Holds a robot's reducer against a flat steel tower and lets it rise to tension two chains. Datum: reducer axis, y up, mm.
- Reducer: 80 mm pilot, 8 long; four M6 threads on a 100 mm circle at 45 degrees.
- Tower side: flat but for four screw heads, so nothing may stand proud there. Four M10 bolts at x = ±42, y = 89 and -76, tightened to 46 N m. The screw heads, 8.5 across, stand 2.9 proud of the tower at x = ±21.5, y = 101 and -88 with new chains; they shift sideways with the bolts, but don't rise with the unit.
- Travel up the tower: 8 down and 24 up from the place with new chains. The bolts themselves shift sideways with the unit.
- An upright M6 screw from above, on x = 0 and 5 from the tower's face, lifts the unit. It hangs in a tongue of the tower, 30 wide, with its underside at y = 114 with new chains. Its tail, then at y = 73, needs room as the unit rises.
- Peak loads: 211 N m about the axis; chain pull of 6.9 kN, up to 42 beyond the tower-side face.
- 400 a year, two per robot.

Clamping friction has to hold the chains. Four bolts at about 23 kN each, with friction of 0.15, resist 13.8 kN. With the unit fully raised, the bolts' centre lies 17.5 mm off the axis, and the worst bolt sees 6.9 / 4 + (211 + 121) / 370 = 2.6 kN. The pull's tilt leaves it about 3.2.

The plate is 10 mm 6061-T6, laser cut to 112 x 225 mm, then bored to 80.02 mm for the pilot. Ten millimetres takes the whole pilot and lets the M6 heads sink 6.5 mm, below the tower-side face.

Four ears carry upright slots, 11 mm wide with 32 mm between end centres, for the full travel. Between the ears the plate is cut away to save mass and to let the tower's screw heads pass. Beside the lug they have about 2 mm to spare on each side, so these gaps must stay open.

A 30 mm lug at the top has an M6 thread 10 mm long through its edge. Below the thread a 10 x 30 mm window takes the screw's tail, and 8 mm of metal remains above the bore.

The part in FreeCAD (millimetres):

```python
"""Motor plate."""

import math
import FreeCAD as App
import Part
from FreeCAD import Vector

REDUCER_PILOT = 80
REDUCER_PCD = 100
LIFT = (-8, 24)
MOUNT_X, MOUNT_ROWS, MOUNT_SLOT = 42, (-76, 89), 11  # the bolts, from the reducer's axis
MOTOR_PLATE_T, MOTOR_PLATE_BORE, EAR_W, EAR_ROOTS = 10, REDUCER_PILOT + 0.02, 28, (-58, 62)
SUNK_D, SUNK_DEPTH = 11, 6.5  # DIN 974 counterbore for M6
LUG_W, LUG_TOP, LUG_WINDOW = 30, 88, (48, 78)  # the draw screw's thread lies over the window that takes its tail
MOUNT_SCREWS = [(s * MOUNT_X, row) for row in MOUNT_ROWS for s in (-1, 1)]


def bolt_circle(diameter, start=45):
    return [(diameter / 2 * math.cos(math.radians(start + 90 * k)), diameter / 2 * math.sin(math.radians(start + 90 * k))) for k in range(4)]


def round_corners(solid, radius):
    """Fillet all the upright edges of a plate."""
    return solid.makeFillet(radius, [e for e in solid.Edges if e.BoundBox.ZLength > MOTOR_PLATE_T / 2])


def upright_slot(x, y, length, width):
    """Slot along Y, length between the centres of its ends."""
    r, h = width / 2, length / 2
    a, b = Vector(x + r, y - h, 0), Vector(x + r, y + h, 0)
    c, d = Vector(x - r, y + h, 0), Vector(x - r, y - h, 0)
    wire = Part.Wire([
        Part.LineSegment(a, b).toShape(),
        Part.Arc(b, Vector(x, y + h + r, 0), c).toShape(),
        Part.LineSegment(c, d).toShape(),
        Part.Arc(d, Vector(x, y - h - r, 0), a).toShape(),
    ])
    return Part.Face(wire).extrude(Vector(0, 0, MOTOR_PLATE_T))


inside, slots = MOUNT_X - EAR_W / 2, [(x, row - sum(LIFT) / 2) for x, row in MOUNT_SCREWS]
outside = MOUNT_X + EAR_W / 2
low, high = MOUNT_ROWS[0] - LIFT[1] - EAR_W / 2, MOUNT_ROWS[1] - LIFT[0] + EAR_W / 2

right = [
    (inside, EAR_ROOTS[0]),
    (inside, low),
    (outside, low),
    (outside, high),
    (inside, high),
    (inside, EAR_ROOTS[1]),
    (LUG_W / 2, EAR_ROOTS[1]),
    (LUG_W / 2, LUG_TOP),
]
outline = [Vector(x, y, 0) for x, y in right] + [Vector(-x, y, 0) for x, y in reversed(right)]
plate = Part.Face(Part.makePolygon(outline + outline[:1])).extrude(Vector(0, 0, MOTOR_PLATE_T))
plate = round_corners(plate, 6)

plate = plate.cut(Part.makeCylinder(MOTOR_PLATE_BORE / 2, MOTOR_PLATE_T))
window = Part.makeBox(MOTOR_PLATE_T, LUG_WINDOW[1] - LUG_WINDOW[0], MOTOR_PLATE_T, Vector(-MOTOR_PLATE_T / 2, LUG_WINDOW[0], 0))
plate = plate.cut(round_corners(window, 2))
for x, y in slots:
    plate = plate.cut(upright_slot(x, y, LIFT[1] - LIFT[0], MOUNT_SLOT))

for x, y in bolt_circle(REDUCER_PCD):
    plate = plate.cut(Part.makeCylinder(6.6 / 2, MOTOR_PLATE_T, Vector(x, y, 0)))
    plate = plate.cut(Part.makeCylinder(SUNK_D / 2, SUNK_DEPTH, Vector(x, y, MOTOR_PLATE_T - SUNK_DEPTH)))

plate = plate.cut(Part.makeCylinder(6 / 2, LUG_TOP - LUG_WINDOW[1], Vector(0, LUG_WINDOW[1], MOTOR_PLATE_T / 2), Vector(0, 1, 0)))  # M6

result = plate
Part.show(result)
```
